A delivery robot's battery is put in from below, and this part carries it. The pack measures 160 mm across, 180 mm along and 120 mm high, and weighs 4.2 kg; count three times its weight, 125 N, for sills. It hangs through an opening in a chassis plate, which steadies it sideways, and its underside lies 43 mm below the plate's. Four M4 threads in the plate wait at 55 mm to each side of the pack's centre and 108 mm before and behind it. The floor is 85 mm below the plate, and 35 mm of that must stay free. A technician removes the part with hand tools. We need 1,000 a year.

The job is a hanging shelf that comes off quickly. One strip of 1.9 mm steel with four bends does it: a floor, two upright walls and two flanges that screw up against the plate. Laser and press brake need no special tool.

The strip is 140 mm wide, narrower than the pack, because the plate's opening already guides the pack sideways. The walls stand 184 mm apart and leave 2 mm at each end of the 180 mm pack, so it drops in without force.

If the floor is taken as a free beam, 125 N spread over 184 mm gives 2.9 N m. The section modulus is 140 x 1.9²/6 = 84 mm³, so the stress is 34 MPa. The tray's underside is 40 mm above the ground.

The four holes are 4.5 mm for M4, and all screws are driven from below. Powder coat protects the steel from wet floors.

The model, in FreeCAD:

```python
"""Battery tray, drawn where it hangs: x to the right, y to the rear, z up. The origin lies on the floor under the pack's centre, and the plate's underside at CHASSIS_Z."""

import math

import FreeCAD as App
import Part
from FreeCAD import Vector

SHEET_T = 1.9
BEND_R = 2
CLEAR = {3: 3.4, 4: 4.5, 5: 5.5, 6: 6.6, 8: 9}  # clearance holes, ISO 273 medium
CHASSIS_Z = 85


def grid(x, y, dx, dy):
    """Four points, dx by dy apart, about (x, y)."""
    return [(x + i * dx / 2, y + j * dy / 2) for j in (-1, 1) for i in (1, -1)]


BATTERY, BATTERY_Z = (160, 180, 120), 42
TRAY_SCREWS = grid(0, 0, 110, 216)
DOWN = Vector(0, 0, -1)
RIGHT = Vector(1, 0, 0)


def outline(*corners):
    """A polygon through the corners, each a point and the radius that rounds it."""
    edges = []
    last = corners[-1][0]  # a sharp corner
    for i, (point, radius) in enumerate(corners):
        if radius > 0:
            back = (corners[i - 1][0] - point).normalize()
            ahead = (corners[(i + 1) % len(corners)][0] - point).normalize()
            half = back.getAngle(ahead) / 2
            start = point + back * (radius / math.tan(half))
            middle = point + (back + ahead).normalize() * (radius / math.sin(half) - radius)
            end = point + ahead * (radius / math.tan(half))
            edges.append(Part.LineSegment(last, start).toShape())
            edges.append(Part.Arc(start, middle, end).toShape())
            last = end
        else:
            edges.append(Part.LineSegment(last, point).toShape())
            last = point
    return Part.Face(Part.Wire(edges))


def holes(spots, d, way, depth):
    return [Part.makeCylinder(d / 2, depth, spot, way) for spot in spots]


def at_z(spots, z):
    return [Vector(x, y, z) for x, y in spots]


def bent_section(x, path, t, r=BEND_R):
    """The section of a bent strip, square to the x axis; the metal lies left of the path."""
    points = [Vector(x, y, z) for y, z in path]
    lefts = [RIGHT.cross((b - a).normalize()) for a, b in zip(points, points[1:])]
    near, far = [(points[0], 0)], [(points[0] + lefts[0] * t, 0)]
    for point, before, after in zip(points[1:], lefts, lefts[1:]):
        turns_left = before.cross(after).x > 0
        corner = point + (before + after) * (t / (1 + before.dot(after)))
        near.append((point, r + t if turns_left else r))
        far.append((corner, r if turns_left else r + t))
    return outline(*near, (points[-1], 0), (points[-1] + lefts[-1] * t, 0), *reversed(far))


y, z = BATTERY[1] / 2 + BEND_R + SHEET_T, BATTERY_Z - SHEET_T
under = CHASSIS_Z - SHEET_T
section = bent_section(-70, [(-117, under), (-y, under), (-y, z), (y, z), (y, under), (117, under)], SHEET_T)
tray = section.extrude(Vector(140, 0, 0))
tray = tray.cut(holes(at_z(TRAY_SCREWS, CHASSIS_Z), CLEAR[4], DOWN, SHEET_T))

result = tray
Part.show(result)
```
